Each visible corner of a 50 mm puzzle cube is a hollow shell of three tiles and needs an inner piece that ties it to the sprung ball inside; that makes 1.6 million a year. From the cube's middle, the ball's caps and heads have undersides of 18.5 mm radius and reach out to 7.1 mm from the cube's three mid-planes. Other sliding pieces fill the space up to 4.1 mm from those planes. On the corner's diagonal the caps and heads leave a passage 5.8 mm across at 22.5 mm radius, where they end, and wider further in. Each tile has a socket parallel to one cube axis and 14 mm out along the other two. It is 4.2 mm across, with ribs that narrow it to 3.8 mm, and runs from 18.7 mm out to the tile's underside at 23.2 mm, which needs a firm seat. A child may pull the corner outward with 90 N.

The pull sets the shape: a foot that hooks under the ball's caps and heads, a stalk through the passage, and a peg for each tile. The foot is a shell from 16 to 18.5 mm radius that starts 4.2 mm from the mid-planes, which gives 2.9 mm of hook. Its rim is rounded to 0.4 mm to ride under caps that stand low.

The stalk is 5 mm thick, about 0.4 mm clear all round at the tightest place. A 2.2 mm bore keeps its wall even and leaves 15.5 mm², so 90 N gives 5.8 MPa. A 0.8 mm radius eases its root.

The pegs are 4 mm thick, tight in the ribs, and end at 23.2 mm as the tiles' seats. Each takes 24.5 N crosswise, centred 7 mm from where they meet: 171 N mm over 6.3 mm³ is 27 MPa, within what ABS bears. A tapered spike backs them and takes the gate. The ABS mould opens along the stalk, with three slides.

The model, in CadQuery:

```python
"""Corner foot."""

from math import atan, degrees, sqrt
import cadquery as cq

SIDE = 50
HALF = SIDE / 2
PLAY = 0.2  # between corners, and between all flanks that slide past each other
LEAD_IN = 0.3
INSIDE_R = 0.5
DRAFT = 0.6
WALL = 1.8
BOSS_AT = 14
TRACK_R, FOOT_R, RIM_R = 18.5, 16, 0.4
WING_W, TIP_R = 8, 2
LAYER_Z = WING_W / 2 + PLAY  # the foot starts this far from the mid-planes, clear of the other sliding pieces
TILT = degrees(atan(sqrt(2)))  # from the cube's diagonal to its axes
STALK_D, STALK_TOP, STALK_BORE, ROOT_R = 5, 25.5, 2.2, 0.8
SPIKE_H, SPIKE_TAPER = 5.5, 15  # backs the pegs and takes the gate
PEG_D, PEG_TOP = 4, HALF - WALL  # each tile is pressed home against the end of its peg
NODE_Z = BOSS_AT * sqrt(3)  # where the axes of the three pegs meet
CUBE_AXES = (0, 120, 240)  # round a corner's diagonal


def ball(radius):
    return cq.Workplane("XY").sphere(radius).rotate((0, 0, 0), (0, 1, 0), 90)


def dome(part):
    """The outermost spherical face."""
    return part.faces("%SPHERE").faces(">Z").val()


# Hooks under three heads and three caps; its stalk passes between them and ends in a peg for each tile
peg = (
    cq.Workplane("XY")
    .circle(PEG_D / 2)
    .extrude(PEG_TOP - BOSS_AT)
    .faces(">Z")
    .edges()
    .chamfer(LEAD_IN)
)

stalk = (
    cq.Workplane("XY", origin=(0, 0, FOOT_R))
    .circle(STALK_D / 2)
    .extrude(STALK_TOP - FOOT_R)
    .faces(">Z")
    .workplane()
    .circle(STALK_D / 2)
    .extrude(SPIKE_H, taper=SPIKE_TAPER)
    .edges("%CIRCLE")
    .edges(">>Z[-2]")
    .fillet(STALK_D)
)

# A cube stood on its corner, with the diagonal along Z
foot = (
    cq.Workplane("XY", origin=(LAYER_Z, LAYER_Z, LAYER_Z))
    .box(SIDE, SIDE, SIDE, centered=False)
    .rotate((0, 0, 0), (0, 0, 1), 135)
    .rotate((0, 0, 0), (0, 1, 0), TILT)
    .edges("<Z")
    .fillet(TIP_R)
    .intersect(ball(TRACK_R))
    .union(stalk)
)
foot = foot.newObject(dome(foot).innerWires()[0].Edges()).fillet(ROOT_R)
foot = foot.newObject(dome(foot).outerWire().Edges()).fillet(RIM_R)

for angle in CUBE_AXES:
    foot = foot.union(
        peg.rotate((0, 0, 0), (0, 1, 0), TILT)
        .rotate((0, 0, 0), (0, 0, 1), angle)
        .translate((0, 0, NODE_Z))
    )

# Round the pegs where they leave the stalk
foot = (
    foot.faces("%CYLINDER")
    .filter(lambda face: face.Center().z > NODE_Z)
    .edges("not (%LINE or %CIRCLE)")
    .fillet(INSIDE_R)
)

bore = (
    cq.Workplane("YX", origin=(0, 0, NODE_Z))
    .circle(STALK_BORE / 2)
    .extrude(FOOT_R, taper=-DRAFT)
    .edges(">Z")
    .fillet(INSIDE_R)
)

result = foot.cut(ball(FOOT_R)).cut(bore)
```
